- Fits in the front mouth of a slide's middle rail, which ends at x = 484 from its rear end. Heights z are from the back of the slide. It must go in without fasteners.
- Seat: web top at z = 3, central ridge to z = 4.5, 13.9 mm wide at its top and with 45° flanks. A T-window in the web has a 23 mm wide bar at x = 471 to 476 and an 8 mm wide stem to 480. Ball races at the sides, centred at y = ±12, z = 7.5, are 2.55 mm in radius. Their lips reach in to y = ±13.8 at z = 5.3, and the rail's mouth above them is 28.15 mm wide.
- A ball cage comes forward to x = 467.5.
- The inner rail runs through: 21 mm high, web underside at z = 11.5, side walls' inner faces at y = ±8.25. It is removed and pushed back in, so it needs leading in.
- A latch hook on that rail must be caught at x = 469, between y = 5.3 and 8 and below z = 11.4. It is the end of a 1.5 mm sheet that lies under the rail's web and turns down along the side wall to z = 6.8. Its face is raked by 4°, and so lies 0.2 mm further back at y = 8 than at y = 5.3. Pull: 100 N.
- The rail's turned front end, 16 mm wide and reaching down to z = 3.3, should land softly at x = 487.3.
- 100,000 a year.

Five jobs in one small space suggest a moulding. Acetal slides well against steel and has the spring for a snap fit.

A key fills the T-window with 0.15 mm of play and takes the pull. Barbs standing out 0.5 mm snap into the ball races and hold the part down. The parting line follows the seat up to their crest, so the mould needs no slides.

The post for the hook is 12 mm long and 2.7 mm wide. The hook bears on about 7 mm², so 100 N gives 14 N/mm². The post's nose is tapered, to enter between the rail's wall and the latch.

Two guides, 21.9 mm apart, steer the returning rail. Their mouths open by 1.2 mm a side over the last 3 mm.

At the front, a bow 1.1 mm thick at its crest stands out 3.3 mm and bends as the rail lands on it. The floor is 1.4 mm thick, with 1° of draft.

The model, in CadQuery:

```python
"""Front stop."""

from math import radians, tan
import cadquery as cq

BALL_Z = 7.5
OUTER_H = 46.2
MIDDLE_L, MIDDLE_T, MIDDLE_Z = 484, 1, 2
RIDGE_W, RIDGE_H, RIDGE_SLOPE, RIDGE_R = 12.4, 1.5, 45, 0.8  # ridge along the middle rail's web
CAGE_STOP_X = 116.5
KEY_X, KEY_L, KEY_W, KEY_R, KEY_NOSE_R = 471, 5, 23, 0.5, 4  # T-window for the front stop
INNER_STROKE = 252
CAGE_BALLS = 18
CAGE_PITCH = 12.5
CAGE_L = CAGE_BALLS * CAGE_PITCH
STOP_X = CAGE_STOP_X + CAGE_L + INNER_STROKE / 2 + 0.5  # the latch meets it before the cage does
STOP_L, STOP_WALL, STOP_PLAY, KEY_PLAY, DRAFT = MIDDLE_L - STOP_X, 1.4, 0.05, 0.15, 1
STOP_Z = MIDDLE_Z + MIDDLE_T + STOP_PLAY
GUIDE_Y, GUIDE_BACK, GUIDE_TOP, FUNNEL_L, FUNNEL_W = 10.95, 13.9, 11, 3, 1.2
DECK_W, BARB, BARB_H = 16.4, 0.5, 0.8  # the barbs snap into the inner races
POST_X, POST_L, POST_Y, POST_W, POST_TOP = STOP_X + 1, 12, 5.3, 2.7, 11.2
POST_LEAD_L, POST_LEAD = 2, 0.7  # its nose is tapered, to enter between the inner rail's race and the latch
BOW_RISE, BOW_T, BOW_W, BOW_ROOT_W = 3.3, 1.1, 26, 3
HOOK_RAKE = 4


def rake(y):
    """How far the faces of hook and post stand forward at y."""
    return (POST_Y - y) * tan(radians(HOOK_RAKE))


def both_sides(half):
    """The corners of an outline that is symmetric about the centre line."""
    return half + [(x, -y, r) for x, y, r in reversed(half)]


def rounded(corners):
    """A polygon from its corners (x, y, radius)."""
    points = [corner[:2] for corner in corners]
    shape = cq.Sketch().polygon(points + points[:1])
    for x, y, r in corners:
        if r:
            shape = shape.vertices(cq.selectors.NearestToPointSelector((x, y, 0))).fillet(r).reset()
    return shape


def key_corners(play=0):
    """The T-window in the middle rail, or with play the key of the front stop."""
    back, front, side, nose = KEY_X + play, KEY_X + KEY_L - play, KEY_W / 2 - play, KEY_NOSE_R - play
    return both_sides([(front + KEY_NOSE_R, nose, nose - 0.3), (front, nose, 0), (front, side, KEY_R), (back, side, KEY_R)])


def stop_underside():
    """Half of the front stop's seat: over the ridge, along the web, past the lip and out to the barb."""
    ridge = RIDGE_W / 2 + (RIDGE_R + MIDDLE_T) * tan(radians(RIDGE_SLOPE / 2)) + STOP_PLAY
    return [(0, STOP_Z + RIDGE_H), (ridge, STOP_Z + RIDGE_H), (ridge + RIDGE_H, STOP_Z), (GUIDE_BACK - 0.4, STOP_Z),
            (GUIDE_BACK - 0.3, BALL_Z - 2.2), (GUIDE_BACK + BARB, BALL_Z)]


floor, deck = STOP_Z + STOP_WALL, STOP_Z + STOP_WALL + RIDGE_H
lean, r = (GUIDE_TOP - floor) * tan(radians(DRAFT)), STOP_WALL / 3
profile = rounded([*[(y, z, 0) for y, z in stop_underside()],
                   (GUIDE_BACK + BARB - STOP_PLAY, BALL_Z + BARB_H, 0), (GUIDE_BACK, BALL_Z + BARB_H, 0),
                   (GUIDE_BACK - lean, GUIDE_TOP, r), (GUIDE_Y + lean, GUIDE_TOP, r), (GUIDE_Y, floor, r),
                   (DECK_W / 2 + r, floor, r), (DECK_W / 2, deck, 0), (0, deck, 0)])
stop = (
    cq.Workplane("YZ", origin=(STOP_X, 0, 0))
    .placeSketch(profile)
    .extrude(STOP_L)
    .mirror("XZ", union=True)
)

# draft on both ends
stop = stop.intersect(
    cq.Workplane("XY", origin=(STOP_X + STOP_L / 2, 0, STOP_Z))
    .rect(STOP_L, OUTER_H)
    .extrude(GUIDE_TOP, taper=DRAFT)
)

# funnel that leads the inner rail in
funnel = (
    cq.Workplane("XY", origin=(0, 0, floor))
    .polyline([(MIDDLE_L - 2 * FUNNEL_L, GUIDE_Y - FUNNEL_W), (MIDDLE_L, GUIDE_Y - FUNNEL_W),
               (MIDDLE_L, GUIDE_Y + FUNNEL_W)])
    .close()
    .extrude(GUIDE_TOP, taper=-DRAFT)
)
stop = stop.cut(funnel).cut(funnel.mirror("XZ"))

# key that fills the T-window, stepped like the web
for top, width in ((floor, KEY_W), (deck, DECK_W)):
    key = rounded(key_corners(KEY_PLAY)).rect(2 * MIDDLE_L, width, mode="i")
    stop = stop.union(cq.Workplane("XY", origin=(0, 0, top)).placeSketch(key).extrude(MIDDLE_Z - top))
stop = stop.cut(
    cq.Workplane("YZ", origin=(STOP_X, 0, MIDDLE_Z + RIDGE_H / 2))
    .placeSketch(cq.Sketch().trapezoid(RIDGE_W + 2 * RIDGE_H + RIDGE_R, RIDGE_H, RIDGE_SLOPE))
    .extrude(STOP_L)
)

# post that the latch hooks on
far, nose = POST_Y + POST_W, POST_X + POST_L
post = (
    cq.Workplane("XY", origin=(0, 0, deck))
    .polyline([(POST_X, POST_Y), (nose - POST_LEAD_L, POST_Y), (nose, POST_Y + POST_LEAD), (nose, far - POST_LEAD),
               (nose - POST_LEAD_L, far), (POST_X + rake(far), far)])
    .close()
    .extrude(POST_TOP - deck, taper=DRAFT / 2)
)
stop = (
    stop.union(post)
    .edges(cq.selectors.NearestToPointSelector(((POST_X + nose - POST_LEAD_L) / 2, POST_Y, deck)))
    .fillet(r)
)

# bow that cushions the inner rail's nose
root, outside, inside = MIDDLE_L - lean, BOW_W / 2, BOW_W / 2 - BOW_ROOT_W
bow = (
    cq.Workplane("XY", origin=(0, 0, STOP_Z))
    .moveTo(root, -outside)
    .threePointArc((MIDDLE_L + BOW_RISE, 0), (root, outside))
    .lineTo(root, inside)
    .threePointArc((MIDDLE_L + BOW_RISE - BOW_T, 0), (root, -inside))
    .close()
    .extrude(STOP_WALL)
)

result = stop.union(bow)
```
